The window in a robot's forearm, through which fitters reach two motors and their gearing, needs a lid. Places run back from the wrist end of the flat face and to each side of its middle line. The window reaches from 9 to 384 mm and is up to 125 mm wide; the face is about 146 mm wide at its middle. Ten M4 threads lie in pairs at 16 (±60), 125 and 230 (±67.3), 334 (±61) and 390.5 (±20). A flat seal of solid nitrile rubber lies underneath, 1.5 mm thick and meant to be squeezed to 1.25 mm. Gripper hoses leave through a grommet for a 50 mm hole and a 2 mm panel, 250 mm back on the middle line. The forearm moves fast and gets splashed with coolant, so keep the lid light. 500 per year.

Weight out on the forearm loads every joint behind it, so the lid is aluminium sheet, 2 mm thick as the grommet asks. It weighs about 0.3 kg. Over a seal of solid rubber, though, it wouldn't keep coolant out. The screws are up to 109 mm apart along the sides, and squeezing solid rubber by 0.25 mm over a strip 8 mm wide takes at least 4 N per mm of length, and several times that where the metal grips the rubber. Even with half the lid's width helping, the sheet would bow by 0.18 mm or more between screws, which leaves the rubber 0.07 mm of squeeze at best. A painted sheet isn't that flat. So the seal's designer is asked for soft closed-cell nitrile sponge instead, 2 mm thick and squeezed to the same 1.25 mm. That takes only about 0.5 N per mm, and the sheet then bows by only 0.05 mm along the sides. Across the wrist end, where the screws are 120 mm apart, it bows by up to 0.4 mm, which still leaves 0.35 mm of squeeze. A thicker sponge, squeezed to 2 mm, would lift the lid by 0.75 mm, and the wrist would strike its front edge when fully bent. The screws are tightened until the gap under the lid is 1.25 mm, and set in thread locker.

The outline is 396 mm long and 145 mm wide and follows the face: nearly straight sides, then a taper to 60 mm at the rear, where the last pair of screws sits. It covers the window by 7 to 10 mm along each long side. The ten screw holes are 4.5 mm, and the 50 mm hole for the grommet is cut in the same pass.

5052-H32 stands up to coolant and takes paint. The sheet is laser-cut, and its edges are brushed on both sides, because it is too long for our tumbler and fitters handle it bare-handed.

CAD program (CadQuery, mm):

```python
"""Side cover."""

import math
import cadquery as cq

CLEARANCE = {3: 3.4, 4: 4.5, 5: 5.5, 6: 6.6, 8: 9, 10: 11}  # ISO 273 medium


def both_sides(half):
    """An outline that is symmetric about its first axis."""
    return half + [(p[0], -p[1], *p[2:]) for p in half[::-1] if p[1]]


THIN = 2  # thickness of the sheet
SIDE_COVER = both_sides([(-2, 66, 8), (-110, 72.5, 200), (-270, 72.5, 200), (-346, 65, 30), (-398, 30, 14)])
SIDE_SCREWS = [(x, s * z) for x, z in ((-16, 60), (-125, 67.3), (-230, 67.3), (-334, 61), (-390.5, 20)) for s in (-1, 1)]
HOSE_AT, HOSE_D = (-250, 0), 50  # the user's hoses leave here, through a grommet's skin


def outline(points):
    """A closed outline from rounded corners: x, y, radius."""
    flat, ends = [cq.Vector(x, y) for x, y, _ in points], []
    for k, (_, _, r) in enumerate(points):
        here = flat[k]
        back, on = (flat[k - 1] - here).normalized(), (flat[(k + 1) % len(flat)] - here).normalized()
        half = back.getAngle(on) / 2
        reach = r / math.tan(half)
        ends.append((here + back * reach, here + (back + on).normalized() * (r / math.sin(half) - r), here + on * reach))
    wire = cq.Workplane("XY").moveTo(ends[-1][2].x, ends[-1][2].y)
    for start, middle, end in ends:
        wire = wire.lineTo(start.x, start.y).threePointArc((middle.x, middle.y), (end.x, end.y))
    return wire.close()


cover = outline(SIDE_COVER).extrude(THIN)
hose = cq.Workplane("XY").center(*HOSE_AT).circle(HOSE_D / 2).extrude(THIN)
screws = cq.Workplane("XY").pushPoints(SIDE_SCREWS).circle(CLEARANCE[4] / 2).extrude(THIN)

result = cover.cut(hose).cut(screws)
```
